A piston moving along Z must drive two gripper jaws along X, both opening and closing them: 9.4 mm of lift opens each jaw by 5 mm. This part joins piston and jaws.

From the axis and the lowest place of its head (Z 0), mm:
- Each jaw has a T-slot leaning 28° from Z. Square to the slot from the datum, its inner room ends at 6.8 and its outer room runs from 11.48 to 16.52. Both are 14.3 wide, the neck between them 7, the outer room's corners rounded to 0.5.
- For fitting, the jaws are slid 9.75 out from closed and the hooks drop from above through a mouth in each slot. It is 14.3 wide, its corners are rounded to 2.5, and its outer end is then 18.7 from the axis.
- A fixed plate lies at Z 22.5 above the lifted head.
- A sealed 14 bore guides it below the head.
- The piston's face is at Z −16, with an 8.5 seat through it, widened to 11.2 for the top 0.8, where a sealing ring lies. An M6 screw clamps from below.
- Pull 1,771 N, push 1,862 N, for millions of cycles.

Quantity: 1,000 a year.

Both directions need positive drive, so each side of the head carries a hook: its outer face pushes the jaw open and its inner face pulls it shut. The ramp force is 1,771 / 2 / sin 28° = 1,886 N in closing, on faces that slide all their life. That calls for 16MnCr5: the rod turned, the head milled, then case-hardened and ground.

The head is 12.8 mm high. Lifted by 9.4 mm, it ends 0.3 mm under the plate. The hooks are 14 mm wide and 5 mm thick, on a 6 mm web that passes the 7 mm neck. Their edges are broken by 0.6 mm to clear the slot's rounded corners.

The 13.92 mm rod is one piece with the head, so no joint lies in the load path there. An undercut beneath the head gives the grinding wheel its run-out. An 8.48 mm spigot centres the piston, and the M6 thread is 12 mm deep. It is masked in hardening, so its teeth stay tough.

The part in CadQuery (millimetres):

```python
"""Wedge."""

import math
import cadquery as cq

DRILL_POINT = 140
EDGE = 0.2
LEAD_IN = 0.3
RECESS_H = 6.5
RAMP = 28
WEDGE_W, WEDGE_L, WEDGE_H, WEB_W, WEDGE_Z = 14, 36.4, 12.8, 6, 30
CORE_FACE, HOOK_IN, HOOK_OUT, HOOK_ROOT, HOOK_EDGE = 6.5, 11.5, 16.5, 0.4, 0.6
TOE_R, HOOK_LEAD = 2.5, 0.6
ROD_BORE = 14
ROD_PLAY = 0.08
ROD_D = ROD_BORE - ROD_PLAY
RIM_H = 3
PISTON_H = 9
PISTON_DISH = 3
PISTON_STEP_H = 1.5
SPIGOT_SEAT = 8.5
SPIGOT_PLAY = 0.02
SPIGOT_H = 2.7
SPIGOT_ROOT = 0.5
UNDERCUT_W, UNDERCUT = 1.3, 0.25
THREAD_D, THREAD_CORE, THREAD_DEPTH, THREAD_DRILLED = 6, 5, 12, 15
PISTON_Z = RECESS_H + RIM_H - PISTON_STEP_H
HUB_H = PISTON_H - PISTON_DISH
ROD_L = WEDGE_Z - PISTON_Z - HUB_H


def point_height(d):
    return d / 2 / math.tan(math.radians(DRILL_POINT / 2))


wedge = (
    cq.Workplane("XY")
    .box(WEDGE_L, WEDGE_W, WEDGE_H, centered=(True, True, False))
    .edges("|Z")
    .fillet(TOE_R)
)

# Across the ramp: all but the hook, the web and the core is cut away
slope = math.radians(RAMP)
ramp = cq.Plane(origin=(0, 0, 0), xDir=(0, 1, 0), normal=(math.sin(slope), 0, -math.cos(slope)))
slots = (
    cq.Sketch()
    .push([(side * WEDGE_W / 2, (CORE_FACE + HOOK_IN) / 2) for side in (1, -1)])
    .rect(WEDGE_W - WEB_W, HOOK_IN - CORE_FACE)
    .reset()
    .vertices()
    .fillet(HOOK_ROOT)
)
above_hook = (
    cq.Workplane(ramp)
    .center(0, HOOK_OUT + WEDGE_H / 2)
    .rect(WEDGE_W, WEDGE_H)
    .extrude(WEDGE_L, both=True)
)
beside_web = cq.Workplane(ramp).placeSketch(slots).extrude(WEDGE_L, both=True)
hook_edges = (
    cq.Workplane(ramp)
    .pushPoints([(side * WEDGE_W / 2, face) for side in (1, -1) for face in (HOOK_IN, HOOK_OUT)])
    .polygon(4, 2 * HOOK_EDGE)
    .extrude(WEDGE_L, both=True)
)

# The hook's lower edges lead it in between the jaw's side walls
hook_lead = (
    cq.Workplane("YZ", origin=(HOOK_IN, 0, 0))
    .pushPoints([(WEDGE_W / 2, 0), (-WEDGE_W / 2, 0)])
    .polygon(4, 2 * HOOK_LEAD)
    .extrude(WEDGE_L / 2)
)

for cutter in (above_hook, beside_web, hook_edges, hook_lead):
    wedge = wedge.cut(cutter).cut(cutter.rotate((0, 0, 0), (0, 0, 1), 180))

# Spigot and rod, with the shoulder at the workplane's origin
spigot = (SPIGOT_SEAT - SPIGOT_PLAY) / 2
neck = ROD_D / 2 - UNDERCUT
rod = (
    cq.Workplane("XZ", origin=(0, 0, -ROD_L))
    .moveTo(0, -SPIGOT_H)
    .lineTo(spigot - LEAD_IN, -SPIGOT_H)
    .lineTo(spigot, LEAD_IN - SPIGOT_H)
    .lineTo(spigot, -SPIGOT_ROOT)
    .tangentArcPoint((spigot + SPIGOT_ROOT, 0), relative=False)
    .lineTo(ROD_D / 2 - LEAD_IN, 0)
    .lineTo(ROD_D / 2, 2 * LEAD_IN)
    .lineTo(ROD_D / 2, ROD_L - UNDERCUT_W)
    .lineTo(neck, ROD_L - UNDERCUT_W)
    .lineTo(neck, ROD_L)
    .lineTo(0, ROD_L)
    .close()
    .revolve(360, (0, 0), (0, 1))
)

tapped = (
    cq.Workplane("XZ", origin=(0, 0, -ROD_L - SPIGOT_H))
    .polyline([
        (0, 0),
        (THREAD_D / 2 + EDGE, 0),
        (THREAD_D / 2, EDGE),
        (THREAD_D / 2, THREAD_DEPTH),
        (THREAD_CORE / 2, THREAD_DEPTH),
        (THREAD_CORE / 2, THREAD_DRILLED),
        (0, THREAD_DRILLED + point_height(THREAD_CORE)),
    ])
    .close()
    .revolve(360, (0, 0), (0, 1))
)

result = wedge.union(rod).cut(tapped)
```
